Please design the moving iron of an oil-filled solenoid, 100,000 a year. Distances run outward from the pole face.

- It slides in a brass liner of 22.7 mm inside diameter. At rest its front stands at 3.7 mm.
- It is drawn in by 3.5 mm, up to a 0.2 mm shim of 12.5 diameter on its front. The opposite solenoid can push it out by 3.5 mm. The end plug is at 41.2 mm; keep 0.5 mm spare.
- A push pin is fixed in the front: spigot 5.03 diameter and 7.25 long, under a 7 mm shoulder that traps the shim.
- A return spring, 8.5 outside, presses on the back. It is 22.5 long at rest, seated at the plug's face, and 14.4 when solid.
- A hand-operated head, 12 in diameter, can push the back with 250 N.
- It moves at about 0.1 m/s, and the oil must get past.

Rest position, back travel and spare leave 41.2 - 3.7 - 4 = 33.5 mm of length. The diameter is 22.6, for 0.1 mm of play in the liner, 0.05 a side. Soft free-cutting steel carries the flux and turns well. The outside is ground for sliding.

The spring sits in a 9 mm pocket, 18.5 deep. When the hand-operated head lands on the back, the spring is still 18.5 long, so it never goes solid. The head bears on the rim round the pocket: 250 N on 49 mm² is 5 N/mm².

In front, a 5 mm socket takes the pin by a press fit. It is 7 mm deep, so the 7.25 mm spigot bottoms and leaves the 0.2 mm shim 0.05 of play: captive, not pinched.

Two 3 mm oilways run straight through at 8 mm radius, outside both shim and head. At 0.1 m/s the oil passes at about 2.8 m/s.

The part in OpenSCAD (millimetres):

```openscad
// Armature. z runs outward from its front, which at rest stands 3.7 from the pole face.

$fn = 96;

LEAD_IN = 0.3;
TUBE_BORE = 23;
FOIL_T = 0.15;
ARMATURE_D = TUBE_BORE - 2 * FOIL_T - 0.1;
ARMATURE_L = 33.5;
OILWAY_D = 3;
OILWAY_R = 8;
PIN_SOCKET = 7;
PUSH_SPIGOT = 5;
SINK_ANGLE = 60;
BIAS_POCKET_D = 9;
BIAS_POCKET = 18.5;
EPS = 0.01;


module rod(d, z0, z1) {
    translate([0, 0, z0])
        cylinder(d = d, h = z1 - z0);
}

module chamfered_rod(d, l, c) {
    r = d / 2;
    rotate_extrude()
        polygon([[0, 0], [r - c, 0], [r, c], [r, l - c], [r - c, l], [0, l]]);
}

// Blind hole up from z = 0, with a countersunk mouth
module countersunk_socket(r, sink_r, depth, angle) {
    slope = tan(angle / 2);
    rod(2 * r, -EPS, depth);
    translate([0, 0, -EPS])
        cylinder(r1 = sink_r + EPS * slope, r2 = 0, h = sink_r / slope + EPS);
}


difference() {
    chamfered_rod(ARMATURE_D, ARMATURE_L, LEAD_IN);
    countersunk_socket(PUSH_SPIGOT / 2, PUSH_SPIGOT / 2 + LEAD_IN, PIN_SOCKET, SINK_ANGLE);
    rod(BIAS_POCKET_D, ARMATURE_L - BIAS_POCKET, ARMATURE_L + EPS);
    for (a = [90, 270])
        rotate([0, 0, a])
            translate([OILWAY_R, 0, 0])
                rod(OILWAY_D, -EPS, ARMATURE_L + EPS);
}
```
